A drone's arm folds upward about a pin 20 mm above the arm's axis. We need the ring that holds the joint shut in flight and that a gloved hand can undo.

Measure z outward along the arm from the joint face.
- The fixed side has a right-hand trapezoidal male thread, 68 × 4 mm with 15-degree flanks, from z = -27 to -16, then a plain 65 mm barrel.
- The arm side has a 65 mm flange whose outer face is at z = 24. Beyond it a 45.8 mm spigot, which meets the flange in a 3 mm fillet, carries a 50 mm tube from z = 27.
- The flange has a groove 5.4 mm wide and 1 mm deep at z = 17, for an M5 locking screw.

Lift puts 529 N m on the joint, which is 10.7 kN at the flange's lower edge. To fold, the ring slides 52 mm out along the tube. Expect grit and soot. 480 a year.

This is a union nut: it screws on the fixed side and its lip draws the flange in. I turn it from 7075 tube and hard anodise it against wear.

The lip has a 52.6 mm bore, so it clears the tube and fillet yet overlaps the 65 mm flange by 6.2 mm all round. A 65.2 mm pilot centres it on the flange. The thread runs out after 16 mm, so four turns free it, and its flat form tolerates grit.

Between thread and pilot the bore opens to 70 mm. With the outside at 76 mm and flutes 0.8 mm deep, the wall there is 2.2 mm. The load gives 10.7 kN / 499 mm² = 21 MPa direct and about 36 MPa in bending, far below the alloy's 503.

Twelve milled flutes give grip. The M5 hole is tapped at z = 17, between two flutes, where the wall is thick.

The part in FreeCAD (millimetres):

```python
"""Lock sleeve."""

import math
import FreeCAD as App
import Part
from FreeCAD import Vector

BARREL_D, LOCK_THREAD, LOCK_PITCH, LOCK_CORE, LOCK_FLANK = 65, 68, 4, 65.6, 15  # a flat trapezoidal thread, which bears grit and is off in four turns
SLEEVE_GROOVE = (LOCK_THREAD + 0.4, LOCK_CORE - 0.6, 1.8, -37.9)  # diameters, the floor's width, and its middle on the x axis
THREAD_END = -16
FLANGE_Z = 24
SLEEVE_D = 76
SLEEVE_START = -32
SLEEVE_STEP = 29
SLEEVE_END = 35
COLLAR_D = 64
SLEEVE_RELIEF, SLEEVE_PILOT, PILOT_Z, LIP_BORE = 70, BARREL_D + 0.2, 10, 52.6
LOCK_Z = 17
FLUTES, FLUTE_D, FLUTE_DEPTH, FLUTE_START = 12, 20, 0.8, -21
FLUTE_R = (SLEEVE_D + FLUTE_D) / 2 - FLUTE_DEPTH
SLEEVE_OUTSIDE = [(SLEEVE_D, SLEEVE_START, 1), (SLEEVE_D, SLEEVE_STEP, 2), (COLLAR_D, SLEEVE_STEP), (COLLAR_D, SLEEVE_END, 1)]
SLEEVE_INSIDE = [(LOCK_CORE, SLEEVE_START, 1.5), (LOCK_CORE, THREAD_END), (SLEEVE_RELIEF, THREAD_END), (SLEEVE_RELIEF, PILOT_Z), (LOCK_CORE, PILOT_Z), (SLEEVE_PILOT, PILOT_Z + 1.5),
                 (SLEEVE_PILOT, FLANGE_Z), (LIP_BORE, FLANGE_Z, 0.3), (LIP_BORE, SLEEVE_END, 0.5)]
SLEEVE_HOLES = [(Vector(-SLEEVE_D / 2, 0, LOCK_Z), Vector(1, 0, 0), 5, 6)]  # tapped: at, along, diameter, depth


def chamfered(outside, inside):
    """Corner points (radius, 0, z) round a turned section, up the outside and down the inside."""
    rows, points = outside + inside[::-1], []
    for k, (d, z, *edge) in enumerate(rows):
        here = Vector(d / 2, 0, z)
        for other in (rows[k - 1], rows[(k + 1) % len(rows)]) if edge else ():
            points.append(here + (Vector(other[0] / 2, 0, other[1]) - here).normalize() * edge[0])
        points += [] if edge else [here]
    return points


def section(outside, inside):
    """Half of a turned section."""
    points = chamfered(outside, inside)
    return Part.Face(Part.makePolygon(points + [points[0]]))


def drill(shape, holes):
    for at, along, d, depth in holes:
        shape = shape.cut(Part.makeCylinder(d / 2, depth, at, along))
    return shape


def groove_turns(groove):
    """The turns of a right-handed groove, from its start to past the thread's end."""
    floor, mouth, tip, z = groove
    wide = tip + abs(mouth - floor) * math.tan(math.radians(LOCK_FLANK))
    path = Part.Wire(Part.makeHelix(LOCK_PITCH, LOCK_PITCH, floor / 2))
    profile = Part.makePolygon([
        Vector(floor / 2, 0, -tip / 2),
        Vector(mouth / 2, 0, -wide / 2),
        Vector(mouth / 2, 0, wide / 2),
        Vector(floor / 2, 0, tip / 2),
        Vector(floor / 2, 0, -tip / 2),
    ])
    turn = path.makePipeShell([profile], True, True)
    return [turn.translated(Vector(0, 0, z + k * LOCK_PITCH)) for k in range(math.ceil((THREAD_END + wide / 2 - z) / LOCK_PITCH))]


sleeve = section(SLEEVE_OUTSIDE, SLEEVE_INSIDE).revolve(Vector(0, 0, 0), Vector(0, 0, 1), 360)
for turn in groove_turns(SLEEVE_GROOVE):
    sleeve = sleeve.cut(turn)

flute = Part.makeCylinder(FLUTE_D / 2, SLEEVE_STEP - FLUTE_START, Vector(FLUTE_R, 0, FLUTE_START))
sleeve = sleeve.cut([flute.rotated(Vector(0, 0, 0), Vector(0, 0, 1), (180 + 360 * k) / FLUTES) for k in range(FLUTES)])
sleeve = drill(sleeve, SLEEVE_HOLES)

result = sleeve
Part.show(result)
```
